We need a threaded point in the top of a fin tower, so that a sheet cover with a fan under it can be screwed down and taken off again. Depths count down from the top fin's face, on which the cover lies.

The six top fins, of 0.3 mm nickel-plated aluminium, go down to 8.3 and have a hole of 11.1. The next fin's face is at 9.6, and from there down the hole is 10. The M5 screw is captive in the cover. It's threaded only from 7.5 to 13 deep; above that it's a 3.8 waist. A collar on the cover, 6 across, reaches 1.2 down around the screw.

The technician works from above and can't see the thread. In a shock each screw pulls up with about 40 N. Tightening the screw mustn't crush the fins. Two per cooler make 40,000 a year.

Thin fins can't hold a thread or take a screw's clamping force, so a steel bush does both. Its top face is flush with the top fin, and the screw clamps the cover against that face; the tightening force stays inside the bush.

It's cold-formed from C10C, pierced, tapped and nickel-plated, then soldered in the fins. The 11 mm body leaves 0.05 for solder. A 13.5 rim, 1.1 thick, bears under the lowest fin and fits the 1.3 gap there, so an upward pull presses on metal. Below it a 9 mm tail reaches 13.1 deep, with 0.5 clearance in the 10 mm holes.

The thread starts at 8.0 and meets the screw's over 5 mm, one diameter. Above it, a 5.3 bore guides the screw, and a funnel 8.4 wide at the mouth and 2.7 deep leads it in blind and makes room for the cover's collar.

CAD program (CadQuery, mm):

```python
"""Anchor. A tapped bush, soldered in the upper fins with its rim under them. A funnel leads the screw in, which clamps the cover on its top face.
z counts up from the rim's upper face, which lies 8.3 below the top fin's face."""

import cadquery as cq

FIN_T, FIN_PITCH, FIN_Z = 0.3, 1.6, 37
LOWER_FINS = 6
MAIN_FINS = 53
UPPER_FINS = 6
MAIN_Z = FIN_Z + LOWER_FINS * FIN_PITCH
UPPER_Z = MAIN_Z + MAIN_FINS * FIN_PITCH
TOWER_TOP = UPPER_Z + (UPPER_FINS - 1) * FIN_PITCH + FIN_T
ANCHOR_THREAD = 5
ANCHOR_D, ANCHOR_EDGE, ANCHOR_RIM_D, ANCHOR_RIM_T = 11, 0.4, 13.5, 1.1
ANCHOR_L = TOWER_TOP - UPPER_Z
ANCHOR_TAIL = 3 * FIN_PITCH
TAIL_D = 9
ANCHOR_BORE, ANCHOR_BORE_L, FUNNEL_D, FUNNEL_L = 5.3, 8, 8.4, 2.7


def turned(*profile):
    """The solid of revolution about z of a profile of (r, z)."""
    return cq.Workplane("XZ").polyline(profile).close().revolve(360, (0, 0, 0), (0, 1, 0))


ANCHOR_SKIN = [(TAIL_D / 2, -ANCHOR_TAIL), (TAIL_D / 2, -ANCHOR_RIM_T), (ANCHOR_RIM_D / 2, -ANCHOR_RIM_T), (ANCHOR_RIM_D / 2, 0), (ANCHOR_D / 2, 0)]
ANCHOR_MOUTH = [(ANCHOR_D / 2, ANCHOR_L - 2 * ANCHOR_EDGE), (ANCHOR_D / 2 - ANCHOR_EDGE, ANCHOR_L), (FUNNEL_D / 2, ANCHOR_L),
                (ANCHOR_BORE / 2, ANCHOR_L - FUNNEL_L), (ANCHOR_BORE / 2, ANCHOR_L - ANCHOR_BORE_L)]

result = turned(*ANCHOR_SKIN, *ANCHOR_MOUTH, (ANCHOR_THREAD / 2, ANCHOR_L - ANCHOR_BORE_L), (ANCHOR_THREAD / 2, -ANCHOR_TAIL))
```
